A cart's control drawer rides on two ball-bearing slides, and each slide needs a firm wall to be screwed to: 120 walls a year. The slide is 457 mm long and 53 mm high, starts at the inner face of the cart's rear plate, and takes M5 screws 35, 215 and 395 mm from that face. Its centre line runs 50 mm below the lower edge of a deck rib, 100 mm deep, that meets the same plate at right angles. Between the rib's side face and the back of the slide's shim 8 mm is free. The slide pair may carry 100 kg, drawn out until the drawer's middle is about 250 mm outside the plate. Both slides must run parallel.

Half of 100 kg, 490 N, hangs about 0.47 m from the middle screw. That is 230 N m, or some 640 N on each of the outer screws, which stand 360 mm apart, besides their share of the weight. An 8 mm plate fills the free space exactly and gives M5 ten turns of thread.

S235, laser cut, can be welded straight to rib and rear plate. The plate is 457 mm long like the slide, so the slide is backed over its full length. At 120 mm high it laps 43 mm up the rib's side for the weld, and ends half a millimetre below the slide's lower edge.

The three holes lie 27 mm above the bottom edge. They are tapped only after welding, from one jig for both sides, because welding would pull holes made earlier out of line.

CAD program (FreeCAD, mm):

```python
"""Runner. It hangs from an end rib, butts on the rear plate at x = 0, and carries a slide of the cabinet."""

import FreeCAD as App
import Part
from FreeCAD import Vector

CABINET_Z = 340
SLIDE_L = 457
SLIDE_Z = 132
SLIDE_SCREWS = (35, 215, 395)
RUNNER_T, RUNNER_H, RUNNER_Z = 8, 120, 445
MODULE_SCREW = 5


def rods(d, low, high, at=((0, 0),)):
    """Round bars along z, to add or to take away."""
    return [Part.makeCylinder(d / 2, high - low, Vector(x, y, low)) for x, y in at]


SLIDE_HOLES = [(-x, 0) for x in SLIDE_SCREWS]
RUNNER_UP = CABINET_Z + SLIDE_Z - RUNNER_Z
RUNNER_HOLES = [(x, RUNNER_UP) for x, _ in SLIDE_HOLES]

runner = Part.makeBox(SLIDE_L, RUNNER_H, RUNNER_T, Vector(-SLIDE_L, 0, 0))
runner = runner.cut(rods(MODULE_SCREW, 0, RUNNER_T, RUNNER_HOLES))

result = runner
Part.show(result)
```
